We need the arm of a power clamp for weld fixtures. Datum: the shaft's axis, arm closed and upright; x to the rear, y along the shaft, z up.

- Shaft: at each end a 22 mm square, faces along x and z, from y = 28.95 to 41. The arm must come off forward and upward, with the shaft in place. A cap on each square pulls it against the arm with two M8 screws, 20.5 mm either side of the axis.
- Housing between the squares: ±27 mm wide. With the arm 135° open, its rear nose reaches x = -40.8 at z = 80.5, seen from the arm.
- Contour block, 2 kg: pad offset 45 mm to the front; holes 6 H7 at z = 135 and 105, 9 mm at 120 and 90.

Torque: 380 N m each cycle, 1,500 N m at rest. Width at most 95 mm. Weld spatter; 4,000 a year.

The arm has to straddle the housing, so it is a fork: two legs that join in a bridge above z = 77 and carry one pad, 22 x 27 mm. Milled from solid it would start as 9.5 kg of steel, so it is investment cast and milled only where it mates.

Each leg has an open V for two faces of the square. The V faces rearward and down, which lets the arm lift off forward and up. The legs' inner faces are milled to y = ±29 round the squares, 0.05 mm off each shoulder.

The legs are weakest just above their bend, at z = 61. With the load at the top hole, 11.1 kN x 74 mm = 821 N m acts on two sections of 12.6 x 27 mm, about 270 MPa. 42CrMo4 yields above 400 MPa even unhardened.

The pad's rear face at x = -45 passes the housing's nose with 4 mm. The block's lower screw would not pass on a plain hole: behind the 9 mm hole at z = 90, an M8 socket head would stand out 8 mm and run about 3 mm into the nose before the arm is 135° open. So this hole has a counterbore from the rear, 15 mm wide and 9 mm deep, which sinks the head and keeps the 4 mm. It leaves 18 mm of pad under the head, against 27 mm at the upper hole, so the lower screw is 10 mm shorter. Beside the counterbore, at z = 96, 11.1 kN x 39 mm = 433 N m bends the pad with about 190 MPa, less than the legs bear. The black finish gives some protection from rust.

The model, in FreeCAD:

```python
"""Clamp arm."""

import math
import FreeCAD as App
import Part
from FreeCAD import Vector

ROOT2 = math.sqrt(2)
POINT = 140
CAP_THREAD = (8, 14, 6.8, 16.5, 0.3)  # M8 x 1.25: d, depth, drill, deep, mouth
SQUARE = 22
SHAFT_END = 41
ARM_L, PAD_OFFSET, PAD_T, PAD_W = 144, 45, 27, 22
PAD_HOLES, PAD_PITCH, PAD_MOUTH = (6, 9, 6, 9), 15, 0.3  # 6 H7 and 9, two pairs at 30
PAD_FIRST = ARM_L - 9
PAD_SINK = (15, 9)  # sinks the lowest screw's M8 head, which would meet the housing's nose
LEG_IN, LEG_OUT, BRIDGE = 29, SHAFT_END, (77, 94)
LEG_CAST, LEG_LAND = 28.4, 20  # the legs' inner faces are milled round the square
LAND, LAND_FROM, JAW_HALF, KNEE, KNEE_SLOPE, ARM_EDGE = 1.5, 73, 27, 51, 19, 1.2
CAP_SCREW = 20.5

X, Y, Z = Vector(1, 0, 0), Vector(0, 1, 0), Vector(0, 0, 1)


def outline(across, corners):
    """A polygon on the upright plane along across; a third number rounds that corner."""
    points = [across * c[0] + Z * c[1] for c in corners]
    bends = []
    for i, (point, corner) in enumerate(zip(points, corners)):
        if len(corner) == 2:
            bends.append((point,))
            continue
        radius = corner[2]
        to_last = (points[i - 1] - point).normalize()
        to_next = (points[(i + 1) % len(points)] - point).normalize()
        half = to_last.getAngle(to_next) / 2
        setback = radius / math.tan(half)
        middle = point + (to_last + to_next).normalize() * (radius / math.sin(half) - radius)
        bends.append((point + to_last * setback, middle, point + to_next * setback))
    edges = []
    for i, bend in enumerate(bends):
        edges.append(Part.LineSegment(bends[i - 1][-1], bend[0]).toShape())
        if len(bend) == 3:
            edges.append(Part.Arc(*bend).toShape())
    return Part.Face(Part.Wire(edges))


def turned(profile):
    """A body of revolution about z from its (radius, z) corners."""
    return outline(X, profile).revolve(Vector(0, 0, 0), Z, 360)


def point_height(d):
    return d / 2 / math.tan(math.radians(POINT / 2))


def blind(d, depth, drill, deep, mouth):
    """The room of a tapped or reamed blind hole, from z = 0 down."""
    r = d / 2
    return turned([(0, 0), (r + mouth, 0), (r, -mouth), (r, -depth), (drill / 2, -depth), (drill / 2, -deep), (0, -deep - point_height(drill))])


def through(d, depth, mouth, far=0):
    """The room of a through hole with its chamfers, from z = 0 down."""
    r = d / 2
    end = [(r, far - depth), (r + far, -depth)] if far else [(r, -depth)]
    return turned([(0, 0), (r + mouth, 0), (r, -mouth), *end, (0, -depth)])


def sink(piece, room, normal, *places):
    """Takes a hole's room out of the piece at each place on a face."""
    turn = App.Rotation(Z, Vector(*normal))
    for p in places:
        piece = piece.cut(room.transformed(App.Placement(Vector(*p), turn).toMatrix()))
    return piece


def jaw(along, out):
    """A point (x, z) from its distances along the diagonal of the square and out from it, toward the cap."""
    return (along + out) / ROOT2, (along - out) / ROOT2


def arm_side():
    """The arm seen along the shaft."""
    back, front, seat = -PAD_OFFSET, -PAD_OFFSET - PAD_T, SQUARE / 2
    width, vee = JAW_HALF * ROOT2, seat * ROOT2
    rise = math.tan(math.radians(KNEE_SLOPE))
    crest = (width - KNEE - (back + LAND) * rise) / (1 - rise)
    return outline(X, [(front, ARM_L), (front, BRIDGE[0] + 2), (front + LAND, BRIDGE[0]), (front + LAND, -width - front - LAND, 16),
                       jaw(-JAW_HALF, 0), jaw(-vee, 0), (-seat, seat), jaw(vee, 0), jaw(JAW_HALF, 0),
                       (crest, width - crest, 14), (back + LAND, KNEE, 14),
                       (back + LAND, LAND_FROM), (back, LAND_FROM), (back, ARM_L)])


def arm_front():
    """The fork seen from the front."""
    half = [(LEG_CAST, BRIDGE[0], BRIDGE[0] - LAND_FROM), (LEG_CAST, -JAW_HALF), (LEG_OUT, -JAW_HALF), (LEG_OUT, BRIDGE[1], 9), (PAD_W / 2, BRIDGE[1], 6), (PAD_W / 2, ARM_L + 1)]
    return outline(Y, half + [(-y, *rest) for y, *rest in reversed(half)])


def arm_body():
    reach = LEG_OUT + 1
    side = arm_side().translated(Y * -reach).extrude(Y * (2 * reach))
    front = arm_front().translated(X * -ARM_L).extrude(X * (2 * ARM_L))
    arm = side.common(front)
    below = Part.makeBox(4 * ARM_L, 4 * ARM_L, 2 * ARM_L, Vector(-2 * ARM_L, -2 * ARM_L, LAND_FROM - 2 * ARM_L))
    bridge = arm.cut(below)
    legs = []
    for leg in arm.common(below).Solids:
        flanks = [e for e in leg.Edges
                  if e.BoundBox.YLength < 0.01
                  and e.CenterOfMass.z < LAND_FROM - 1
                  and math.hypot(e.CenterOfMass.x, e.CenterOfMass.z) > JAW_HALF]
        legs.append(leg.makeFillet(ARM_EDGE, flanks))
    return bridge.multiFuse(legs).removeSplitter()


def cap_screw_places(out):
    return [(jaw(s, out)[0], y, jaw(s, out)[1]) for y in (-(LEG_IN + LEG_OUT) / 2, (LEG_IN + LEG_OUT) / 2) for s in (CAP_SCREW, -CAP_SCREW)]


arm = arm_body()
milled = Part.makeBox(4 * JAW_HALF, 2 * LEG_IN, 2 * LEG_LAND, Vector(-2 * JAW_HALF, -LEG_IN, -LEG_LAND))
arm = arm.cut(milled.rotated(Vector(0, 0, 0), Y, 135))
for k, d in enumerate(PAD_HOLES):
    arm = sink(arm, through(d, PAD_T, PAD_MOUTH, PAD_MOUTH), (1, 0, 0), (-PAD_OFFSET, 0, PAD_FIRST - k * PAD_PITCH))
arm = sink(arm, through(*PAD_SINK, PAD_MOUTH), (1, 0, 0), (-PAD_OFFSET, 0, PAD_FIRST - 3 * PAD_PITCH))
arm = sink(arm, blind(*CAP_THREAD), (1, 0, -1), *cap_screw_places(0))

result = arm
Part.show(result)
```
